- Job: transmit and receive at 2.4 GHz for a toy quadcopter that must answer from 30 m.
- Datum: a plated hole, 0.8 mm across, in a circuit board 0.8 mm thick; z = 0 on the board's top.
- A plastic fork 20.5 mm from the hole holds the antenna level. Its slot is 0.52 mm wide, and the antenna's centre rests there at z 2.2.
- The body's wall leaves 29 mm from the hole in that direction.
- It is soldered at the hole and lowered into the fork together with the board.
- Crashes shake it, but nothing pulls on it.
- 100,000 a year.

A quarter wave at 2.44 GHz is 300/2.44/4 = 31 mm, and a plain wire of that length is the cheapest antenna that stands clear of the board's copper. Copper solders directly and stays bent.

The wire is 0.6 mm thick. That passes the 0.8 mm hole and is 0.08 mm more than the fork's slot, so the fork grips it.

It goes 1.4 mm down from the board's top, which leaves 0.6 mm below for solder. It rises to 2.2 mm and turns level through one bend of 1.2 mm radius. The level run ends 28 mm from the hole, inside the 29 mm available. Along the bend the whole wire measures 31.1 mm. The reach of 30 m has to be tested in the closed body.

The part in build123d (millimetres):

```python
"""Antenna. A quarter wave at 2.4 GHz"""

from build123d import *

ANTENNA_D = 0.6
ANTENNA_L = 28
ANTENNA_RISE = 2.2
ANTENNA_TAIL = 1.4
ANTENNA_BEND = 1.2

with BuildPart() as wire:
    with BuildLine(Plane.XZ) as path:
        FilletPolyline((0, -ANTENNA_TAIL), (0, ANTENNA_RISE), (-ANTENNA_L, ANTENNA_RISE), radius=ANTENNA_BEND)
    with BuildSketch(Plane.XY.offset(-ANTENNA_TAIL)):
        Circle(ANTENNA_D / 2)
    sweep(path=path.line)

result = wire.part
```
